Fast, lightly loaded compound gear, next to the motor in a hobby servo: 2,740 rpm free, 0.011 N·m at stall. It spins on a fixed 1.5 mm steel pin between a boss below and another gear 4.0 mm above that boss. Take the boss's face as datum.

Both mates turn on one line, 9.0 mm from the pin. The motor's pinion has 9 teeth, module 0.3, shift +0.3, and spans -0.65 to +1.85 mm. The wheel to be driven has 49 teeth, module 0.3, shift -0.32, spans 1.65 to 3.45 mm and can sink 0.15 mm. Pressure angle is 20° throughout.

Before the pin is fitted, the gear goes in sideways: its large wheel has to pass a slot 1.2 mm high, between the case's lip and a roof over the motor pinion. Greased, sealed in. Quantity 200,000 a year.

The slot sets the wheel's thickness: 1.0 mm passes a height of 1.2 mm with 0.1 mm to spare on each side. That is enough face, since the teeth carry only 0.011 N·m / 7.65 mm = 1.4 N.

With 9.0 mm centres and module 0.3, each pair adds up to 60 teeth. The wheel therefore has 51 and the pinion 11. The wheel lies at the bottom, under the one that this gear drives, and keeps clear of it at the ends of their play. The pinion's positive shift thickens its few teeth; the wheel's negative shift matches that of the motor's pinion.

The gear is 3.8 mm high, which gives 0.1 mm of play at each end, and the bore is 1.53 mm. I mould it in acetal, which runs quietly on a greased steel pin. Both tooth rows and the bore form in one mould half, so they stay concentric.

The part in CadQuery (millimetres):

```python
"""First gear. Its underside is at z = 0, which runs 0.1 above the boss's face; GEAR_1_Z and GEAR_3_Z are heights above the underside of the servo's case."""

from math import acos, cos, degrees, radians, sin, tan
import cadquery as cq

STAGE_1 = dict(module=0.3, pinion=9, wheel=51, pinion_shift=0.3, wheel_shift=-0.3, backlash=0.08)
STAGE_2 = dict(module=0.3, pinion=11, wheel=49, pinion_shift=0.32, wheel_shift=-0.32, backlash=0.08)
PRESSURE_ANGLE = 20
ROOT_FILLET = 0.4  # in modules, where flank and root meet
END_PLAY = 0.1
GEAR_BORE = 1.53
GEAR_1_Z = 22.75
GEAR_1_FACE = 1
GEAR_3_Z = 26.65
GEAR_1_H = GEAR_3_Z - END_PLAY - GEAR_1_Z


def polar(radius, angle):
    return radius * cos(radians(angle)), radius * sin(radians(angle))


def involute_outline(module, teeth, shift, backlash):
    """Spur teeth whose round roots are filleted into the flanks, the first on +x."""
    pitch_r = module * teeth / 2
    base_r = pitch_r * cos(radians(PRESSURE_ANGLE))
    tip_r, root_r = pitch_r + module * (1 + shift), pitch_r - module * (1.25 - shift)
    foot_r = root_r + module / 4
    start_r = max(base_r, foot_r)
    thickness = module * (radians(90) + 2 * shift * tan(radians(PRESSURE_ANGLE)) - backlash)

    def roll(radius):
        angle = acos(base_r / radius)
        return tan(angle) - angle

    flank = [(r, degrees(thickness / (2 * pitch_r) + roll(pitch_r) - roll(r))) for r in (start_r, (start_r + tip_r) / 2, tip_r)]
    (_, foot), (middle_r, middle), (_, tip) = flank
    pitch = 360 / teeth

    outline = cq.Workplane("XY").moveTo(*polar(foot_r, -foot))
    for k in range(teeth):
        turn = pitch * k
        if foot_r < start_r:
            outline = outline.lineTo(*polar(start_r, turn - foot))
        outline = (
            outline
            .threePointArc(polar(middle_r, turn - middle), polar(tip_r, turn - tip))
            .lineTo(*polar(tip_r, turn + tip))
            .threePointArc(polar(middle_r, turn + middle), polar(start_r, turn + foot))
        )
        if foot_r < start_r:
            outline = outline.lineTo(*polar(foot_r, turn + foot))
        outline = outline.threePointArc(polar(root_r, turn + pitch / 2), polar(foot_r, turn + pitch - foot))

    face = cq.Face.makeFromWires(outline.close().val())
    roots = sorted(face.Vertices(), key=lambda v: v.Center().Length)[:2 * teeth]
    return cq.Workplane("XY").add(face.fillet2D(ROOT_FILLET * module, roots))


def pinion_outline(stage):
    return involute_outline(stage["module"], stage["pinion"], stage["pinion_shift"], stage["backlash"])


def wheel_outline(stage):
    return involute_outline(stage["module"], stage["wheel"], stage["wheel_shift"], stage["backlash"])


result = (
    wheel_outline(STAGE_1).extrude(GEAR_1_FACE)
    .union(pinion_outline(STAGE_2).extrude(GEAR_1_H))
    .faces("<Z").workplane(origin=(0, 0, 0))
    .hole(GEAR_BORE)
)
```
